The front of a swimming robot's head needs a piece that holds the camera's window, lets the lamps shine out and seals the hull. Datum is the front face of the aluminium head shell, 75 mm across, with a bore of 58 mm, 5 mm deep. Six M2 threads lie on a 33.5 mm radius.

Inside, a ring of white LEDs on a board 51.6 mm across faces forward, 4 mm ahead of the datum. The lens, up to 24 mm across, reaches 13.5 mm. The window is a disc 42 mm across and 2 mm thick, glued in, with a glued bezel 47 mm across in front. Two wire antennas, 1.2 mm thick, must lie inside, 10 mm ahead of the metal.

It sees 1 m of fresh water, 10 kPa from inside, and knocks against concrete. The head must open for service. Five a year.

Light and radio both have to pass, which rules out metal. Acrylic turns and polishes clear, and five a year do not pay for a mould.

A spigot 57.9 mm across enters the shell by 4.5 mm. Its groove, 55.7 mm across, takes a 1.5 mm O-ring and squeezes it by 23 %. Six screws hold the ring, so the joint opens without touching the glued window.

Outside, the ring is 75 mm across for 5 mm, flush with the shell, then tapers to 50 mm at the front so that it glances off obstacles. The screw heads sit in milled seats, with 4 mm of acrylic under them.

Inside, a 52.4 mm cavity clears the lamp board, then narrows to a 39 mm opening in front of the lens. The antennas are glued to that inner cone. The window sits in a recess 42.4 mm across and 1 mm deep, which puts its back 14 mm from the datum, half a millimetre clear of the lens.

The model, in CadQuery:

```python
"""Nose ring. x runs from the head shell's face."""

import cadquery as cq

NOSE_R = 37.5
NOSE_BASE = 5
NOSE_L = 15
NOSE_TIP_R = 25
PANE_SEAT_R = 21.2
SIGHT_R = 19.5
NOSE_SCREWS = 6
NOSE_SCREW_R = 33.5
NOSE_SCREW_SEAT = 4
NOSE_SCREW_SEAT_D = 4.4
SPIGOT_R = 29
SPIGOT_L = 4.5
CAVITY_R = 26.2
CAVITY_L = 8
NOSE_GROOVE_R = 27.85
NOSE_GROOVE_W = 2
CLEAR = {2: 2.4, 2.5: 2.9, 4: 4.5}

r, groove = SPIGOT_R - 0.05, -(SPIGOT_L - NOSE_GROOVE_W) / 2
ring = (
    cq.Workplane("XY")
    .polyline([
        (-SPIGOT_L, CAVITY_R), (-SPIGOT_L, r - 0.3), (0.5 - SPIGOT_L, r),
        (groove - NOSE_GROOVE_W, r), (groove - NOSE_GROOVE_W, NOSE_GROOVE_R), (groove, NOSE_GROOVE_R),
        (groove, r), (0, r), (0, NOSE_R), (NOSE_BASE, NOSE_R), (NOSE_L, NOSE_TIP_R),
        (NOSE_L, PANE_SEAT_R), (NOSE_L - 1, PANE_SEAT_R), (NOSE_L - 1, SIGHT_R),
        (NOSE_L - 2.5, SIGHT_R), (CAVITY_L, CAVITY_R),
    ])
    .close()
    .revolve(360, (0, 0, 0), (1, 0, 0))
)

screw_holes = (
    cq.Workplane("YZ")
    .polarArray(NOSE_SCREW_R, 0, 360, NOSE_SCREWS)
    .circle(CLEAR[2] / 2)
    .extrude(NOSE_L)
)
screw_seats = (
    cq.Workplane("YZ")
    .workplane(offset=NOSE_SCREW_SEAT)
    .polarArray(NOSE_SCREW_R, 0, 360, NOSE_SCREWS)
    .circle(NOSE_SCREW_SEAT_D / 2)
    .extrude(NOSE_L)
)

result = ring.cut(screw_holes).cut(screw_seats)
```
